- Takes the drive from a servo's first pinion and turns the second pinion, above a fixed tower that stands in its way.
- Datum: top of the tower, on the wheel's axis, z up.
- Tower: 3.4 mm across from z 0 down to -1.9, then a cone that is 6.9 across at z -3.1 and widens downward.
- Driving pinion: 12 teeth, module 0.3, 20°, shift +0.35, z -3.7 to -1.6, at 9.02 mm centres; ratio 4.
- Second pinion: its knurled spigot, 3.03 mm across, runs from z 0 to 1.6 and must turn with this part.
- Gears and screw heads lie below z -3.5, another gear above z 2.1. One 6.3 mm across stands on the driving pinion's axis from z -1.6 up.
- 27 mN m at stall, about 680 rpm, greased.
- 50,000 a year.

The teeth have to sit 2 to 3 mm below the spigot that carries them, with the tower between. The wheel is therefore a bell: a toothed rim at the bottom, a sleeve round the tower and a closed top with the bore.

Ratio 4 gives 48 teeth. The force on them is 27 / 7.2 = 3.75 N, so a 1.1 mm face in brass is enough. It lies from z -3.1 to -2.0, clear of the gears above and below by 0.4 mm or more.

The sleeve is 7.5 mm inside, which leaves 0.3 mm round the cone, and 9.2 outside. Its top is 1.4 mm thick, and the press fit uses 1.3 mm of it. The underside of the top stays 0.2 mm above the tower, so only the bronze spigot rubs there. One turning from bar makes the whole bell, and the hob then cuts the rim.

CAD program (CadQuery, mm):

```python
"""Second wheel. Here z = 0 is the underside of the rim, 3.1 mm below the top of the tower; GEAR_2_Z (the tower's top) and BELL_Z (the rim's underside) are heights in the servo."""

import math
import cadquery as cq

LEAD_IN = 0.3
STAGES = [(0.3, 10, 53), (0.3, 12, 48), (0.3, 12, 48), (0.4, 13, 42)]
PRESSURE_ANGLE, SHIFT = 20, 0.35  # pinions are shifted out, wheels in
WHEEL_BACKLASH = 0.05
GEAR_2_Z = 29.2
SPIGOT_2 = (3, 1.6)
WHEEL_2_T = 1.1
BELL_Z, BELL_D, BELL_BORE, BELL_DEPTH = 26.1, 9.2, 7.5, 3.3
BELL_H = GEAR_2_Z + SPIGOT_2[1] - BELL_Z


def tip_d(module, teeth, shift):
    return module * (teeth + 2 + 2 * shift)


def polar(r, a):
    return (r * math.cos(a), r * math.sin(a))


def involute_outline(module, teeth, shift, backlash):
    """Involute teeth, with one tooth on +x."""
    angle = math.radians(PRESSURE_ANGLE)
    pitch_r = module * teeth / 2
    base_r = pitch_r * math.cos(angle)
    tip_r = tip_d(module, teeth, shift) / 2
    root_r = pitch_r - module * (1.25 - shift)
    thickness = module * (math.pi / 2 + 2 * shift * math.tan(angle)) - backlash

    def half_tooth(r):
        roll = math.acos(min(base_r / r, 1))
        return thickness / (2 * pitch_r) + (math.tan(angle) - angle) - (math.tan(roll) - roll)

    start_r = max(base_r, root_r)
    middle_r = start_r + 0.4 * (tip_r - start_r)
    step = 2 * math.pi / teeth
    outline = cq.Workplane("XY").moveTo(*polar(root_r, -half_tooth(root_r)))
    for k in range(teeth):
        a = k * step
        if root_r < start_r:
            outline = outline.lineTo(*polar(start_r, a - half_tooth(start_r)))
        outline = (
            outline
            .threePointArc(polar(middle_r, a - half_tooth(middle_r)), polar(tip_r, a - half_tooth(tip_r)))
            .threePointArc(polar(tip_r, a), polar(tip_r, a + half_tooth(tip_r)))
            .threePointArc(polar(middle_r, a + half_tooth(middle_r)), polar(start_r, a + half_tooth(start_r)))
        )
        if root_r < start_r:
            outline = outline.lineTo(*polar(root_r, a + half_tooth(root_r)))
        outline = outline.threePointArc(polar(root_r, a + step / 2), polar(root_r, a + step - half_tooth(root_r)))
    return outline.close()


def wheel_outline(stage):
    return involute_outline(STAGES[stage][0], STAGES[stage][2], -SHIFT, WHEEL_BACKLASH)


# The bell covers the tower
bell = cq.Workplane("XY").circle(BELL_D / 2).extrude(BELL_H).faces(">Z").edges().chamfer(LEAD_IN)
bore = cq.Workplane("XY").circle(BELL_BORE / 2).extrude(BELL_DEPTH)

wheel = (
    wheel_outline(1)
    .extrude(WHEEL_2_T)
    .union(bell)
    .cut(bore)
    .faces(">Z")
    .workplane(origin=(0, 0, 0))
    .hole(SPIGOT_2[0])
)

result = wheel
```
